In a bag clamp, stacks of disc springs pass the screw's pull on to the jaws. Design the ring under each stack.

The discs are 90 mm outside and 46 mm inside, and the first one stands on its outer rim. They are threaded on a hardened 45 mm guide rod. The ring lies between that disc and a milled plate of soft structural steel, which has a 49 mm hole for the rod. Ring and plate slide up to 20 mm along the rod as the springs give.

Each stack presses with 12.3 kN at rest and 25 kN at full grip, once for every bag, in two shifts a day. The rod's axis is 103 mm from that of the clamp screw, whose nut has a 110 mm flange on the same side of the plate. Eighty a year.

A disc spring's rim creeps outward each time it is pressed, and would dig into a soft plate. The ring is there to take that wear, so its surface matters more than its strength: the plate behind supports it over nearly its whole face.

It is turned from 16MnCr5 bar and case hardened to 58 HRC, 0.6 mm deep, with a tough core. Blackening is enough under grease.

The outside is 92 mm, 1 mm beyond the disc's rim all round. More is hardly possible, as the nut's flange is then only 2 mm away. The 46 mm bore slides freely on the 45 mm rod and covers the rim of the plate's wider hole.

5 mm is thick enough for hardened skin on both faces with core between, and it takes little from the spring's room. All four edges are broken by 0.5 mm.

CAD program (build123d, mm):

```python
"""Spring seat."""

from build123d import *

X, Y, Z = Vector(1, 0, 0), Vector(0, 1, 0), Vector(0, 0, 1)
ON, UNDER = (Align.CENTER, Align.CENTER, Align.MIN), (Align.CENTER, Align.CENTER, Align.MAX)
CLEAR = {5: 5.5, 6: 6.6, 8: 9, 10: 11, 12: 13.5, 16: 17.5, 20: 22}  # ISO 273 medium
SINK = {8: (15, 9), 10: (18, 11), 12: (20, 13)}  # counterbores for ISO 4762: diameter, depth
LEAD_IN = 1
DISC = (90, 46, 5)
SPRING_SEAT = (92, DISC[1], 5)


def at(point, along=X, up=Z):
    return Plane(Vector(point), x_dir=along, z_dir=up).location


def seats(holes, lift=0):
    """Where a screw's head lies on each of these holes."""
    down = SINK[holes.d][1] if holes.kind == "sink" else 0
    return [at(Vector(p) + holes.out * (lift - down), Y if abs(holes.out.X) else X, holes.out) for p in holes.mouths]


def drill(*groups):
    for holes in groups:
        with Locations(*seats(holes)):
            if holes.kind == "sink":
                Cylinder(SINK[holes.d][0] / 2, SINK[holes.d][1], align=ON, mode=Mode.SUBTRACT)
            Cylinder((CLEAR[holes.d] if holes.kind == "sink" else holes.d) / 2, holes.depth, align=UNDER, mode=Mode.SUBTRACT)


def sleeve(outside, inside, length, *holes):
    """A plain ring with its four edges broken."""
    with BuildPart() as part:
        with BuildSketch(Plane.XZ) as section:
            with Locations(((outside + inside) / 4, length / 2)):
                Rectangle((outside - inside) / 2, length)
            chamfer(section.vertices(), LEAD_IN / 2)
        revolve(axis=Axis.Z)
        drill(*holes)
    return part.part


result = sleeve(*SPRING_SEAT)
```
